Four rollers steady a slewing jib against its column, and each needs an axle that hangs from the underside of a 10 mm plate. The roller is 45 mm wide and turns on two ball bearings, 20 mm bore and 14 mm wide, one flush with each face, with a spacer between their inner rings. The plate offers one countersunk hole for an M10 screw, 2 mm to the side of the roller's middle position, square to the column's radius. It must be possible to set the roller up to 2 mm towards or away from the column. Each roller carries up to 5 kN, square to its axis. Dusty indoor use; 1,200 axles a year.

One screw must both hold the axle and let the roller be adjusted. I tap the M10 hole 2 mm off the axle's centre: turning the axle about its screw moves the roller in or out by up to 2 mm, and tightening locks it.

The axle is turned from S355. A 40 mm foot spreads the load on the plate. The 5 kN acts 28.5 mm below it, a 143 N m moment, which needs about 8.1 kN of clamping at the foot's nearer edge. A 28 mm collar touches only the bearing's inner ring and keeps the roller 2 mm clear of the foot.

The 19.98 mm seat ends 1 mm short of the bearing stack, so a washer and nut on the M16 end clamp the rings and not the shoulder. Where the offset hole weakens the seat, bending is about 175 MPa.

The part in CadQuery (millimetres):

```python
"""Roller axle, drawn upside down: the foot's face that bears on the plate's underside lies on z = 0, and z points down from the plate."""

import math
import cadquery as cq


def tan(degrees):
    return math.tan(math.radians(degrees))


SLIDING = 0.02  # play of a shaft in a bearing's inner ring
RELIEF = 3.15  # width of a thread's relief groove
SUNK_SCREW = (10, 1.5)
ROLLER_L = 45
BALL_BORE = 20
AXLE_FOOT_D, AXLE_FOOT_L, AXLE_COLLAR_D, AXLE_COLLAR_L, AXLE_THREAD, AXLE_THREAD_L = 40, 4, 28, 6, (16, 2), 26
ECCENTRIC = 2  # an axle is turned about its screw until its roller bears on the column
AXLE_TAP_DEPTH, AXLE_DRILL_DEPTH = 18, 22


def turned(profile):
    """A round piece about z from its profile, a list of (diameter, z) that runs upward from the axis and back to it."""
    return cq.Workplane("XZ").polyline([(d / 2, z) for d, z in profile]).close().revolve(360, (0, 0, 0), (0, 1, 0))


def stud(thread, start, length):
    """A threaded end that rises from a shoulder at start: relief groove, thread, lead-in."""
    d, pitch = thread
    root = d - 1.5 * pitch
    return [(root, start), (root, start + RELIEF), (d, start + RELIEF), (d, start + length - 0.75 * pitch), (root, start + length)]


def tapped(thread, tap_depth, drill_depth):
    """A blind tapped hole that rises from z = 0."""
    d, pitch = thread
    return [(0, 0), (d, 0), (d, tap_depth), (d - pitch, tap_depth), (d - pitch, drill_depth), (0, drill_depth + (d - pitch) / 2 / tan(59))]


AXLE_SEAT_END = AXLE_COLLAR_L + ROLLER_L - 1
AXLE_OUTSIDE = [
    (0, 0), (AXLE_FOOT_D - 1, 0), (AXLE_FOOT_D, 0.5), (AXLE_FOOT_D, AXLE_FOOT_L), (AXLE_COLLAR_D, AXLE_FOOT_L), (AXLE_COLLAR_D, AXLE_COLLAR_L),
    (BALL_BORE - SLIDING, AXLE_COLLAR_L), (BALL_BORE - SLIDING, AXLE_SEAT_END - 1), (BALL_BORE - 2, AXLE_SEAT_END),
    *stud(AXLE_THREAD, AXLE_SEAT_END, AXLE_THREAD_L), (0, AXLE_SEAT_END + AXLE_THREAD_L),
]

screw_hole = turned(tapped(SUNK_SCREW, AXLE_TAP_DEPTH, AXLE_DRILL_DEPTH)).translate((ECCENTRIC, 0, 0))

result = turned(AXLE_OUTSIDE).cut(screw_hole)
```
